- Slide that carries one gripping finger and moves 3 mm radially. Three per gripper, 3,600 a year.
- Datum: axis of its pin, and the plane of the roller centres.
- Each side runs on five crossed rollers, 2 diameter and 1.8 long, centred 4.05 from the jaw's middle. Along the jaw they use −2.3 to 7.4 (outward positive).
- Fixed rails face it at 4.1 from the middle; the floor is 2.25 below the datum.
- Finger: seats at 4.9 above the datum on an 8 mm wide jaw, with an M3 screw 4.2 outward of the pin. Its two ribs, 8 H7 apart, straddle the jaw's top 1.2 mm and keep the finger square.
- The pin, 3 mm diameter, is pressed right through from below.
- A small plate on the outer end, held by two M1.4 screws at ±1.3, keeps the rollers in.
- Load: 22 N at 20.4 above the datum, either way, driven by the pin 5.8 below it.

Tipping sets the demand: 22 × 26.2 = 576 N·mm goes into the rollers, up to 66 N on one. The jaw is therefore stainless 420, milled, hardened to 55 HRC and ground. All four raceway flanks are ground in one clamping, so both rows stay parallel.

The rollers use 9.7 mm of its length. At 12 mm, from −3.5 to 8.5, the jaw keeps at least 1.1 mm beyond the last roller's centre at both ends of travel.

A 90° groove runs along each side. Between their roots 5.1 mm of steel remains, so the 3 mm pin hole has about 1 mm of wall each side. The M3 thread runs through the full 7 mm height.

At the outer end the grooves are countersunk to lead the rollers in. The two M1.4 holes there are blind and stop short of the M3 thread.

The model, in CadQuery:

```python
"""Jaw. Hardened slide; the origin is on the pin's axis, level with the raceways, which are countersunk at the outer end for the rollers."""

import math
import cadquery as cq

JAW_TOP = 34.5
LEAD_IN = 0.3
EDGE = 0.2
SLIP = 0.02  # comes off a spigot, pin or slide
PITCH = {1.4: 0.3, 2: 0.4, 2.5: 0.45, 3: 0.5}  # metric coarse threads
PIN_D = 3  # the hole; pins are graded to it, 0.006 to 0.014 tight: more would crack the hard jaw
JAW_W, JAW_L, JAW_H, JAW_HEEL = 8, 12, 7, 3.5  # the heel lies inboard of the pin
JAW_Z = JAW_TOP - JAW_H
JAW_END = JAW_L - JAW_HEEL
SCREW_PITCH, FINGER_THREAD = 4.2, 3  # from the pin to the M3 thread
ROLLER_D = 2
ROW_Y = 4.05
ROW_Z = 29.6
VEE = ROLLER_D / math.sqrt(2)  # from a roller's centre to the root of a groove
ROOT_W, ROOT_DEPTH = 0.5, 0.1  # grinding relief
STOP_THREAD = 1.4
STOP_SCREW_Y = 1.3
STOP_TAPPED, STOP_DRILLED = 2, 2.5


def raceway(root):
    """A 90 degree raceway along x that opens to +y, with the relief at its root."""
    return (
        cq.Workplane("YZ")
        .polyline([
            (root - ROOT_DEPTH, -ROOT_W / 2),
            (root + ROOT_W / 2, -ROOT_W / 2),
            (root + VEE, -VEE),
            (root + VEE, VEE),
            (root + ROOT_W / 2, ROOT_W / 2),
            (root - ROOT_DEPTH, ROOT_W / 2),
        ])
        .close()
        .extrude(JAW_L, both=True)
    )


foot = JAW_Z - ROW_Z
jaw = (
    cq.Workplane("XY", origin=(-JAW_HEEL, 0, foot))
    .box(JAW_L, JAW_W - SLIP, JAW_H, centered=(False, True, False))
    .faces(">Z").edges().chamfer(EDGE)
)

groove = raceway(ROW_Y - VEE)
jaw = jaw.cut(groove).cut(groove.mirror("XZ"))

# the pin's hole is chamfered below, the finger's thread above
jaw = (
    jaw.faces("<Z").workplane(origin=(0, 0, 0))
    .cskHole(PIN_D, PIN_D + 2 * EDGE, 90)
    .faces(">Z").workplane(origin=(SCREW_PITCH, 0, 0))
    .cskHole(FINGER_THREAD, FINGER_THREAD + 2 * EDGE, 90)
)

# stop screws
stops = [(-STOP_SCREW_Y, 0), (STOP_SCREW_Y, 0)]
jaw = (
    jaw.faces(">X").workplane(origin=(0, 0, 0))
    .pushPoints(stops)
    .cskHole(STOP_THREAD, STOP_THREAD + 2 * EDGE, 90, depth=STOP_TAPPED)
    .faces(">X").workplane(origin=(0, 0, 0))
    .pushPoints(stops)
    .hole(STOP_THREAD - PITCH[STOP_THREAD], STOP_DRILLED)
)

# lead-in for the rollers
for y in (-ROW_Y, ROW_Y):
    jaw = jaw.cut(
        cq.Workplane(obj=cq.Solid.makeCone(
            ROLLER_D / 2 + LEAD_IN,
            ROLLER_D / 2 - LEAD_IN,
            2 * LEAD_IN,
            pnt=cq.Vector(JAW_END, y, 0),
            dir=cq.Vector(-1, 0, 0),
        ))
    )

result = jaw
```
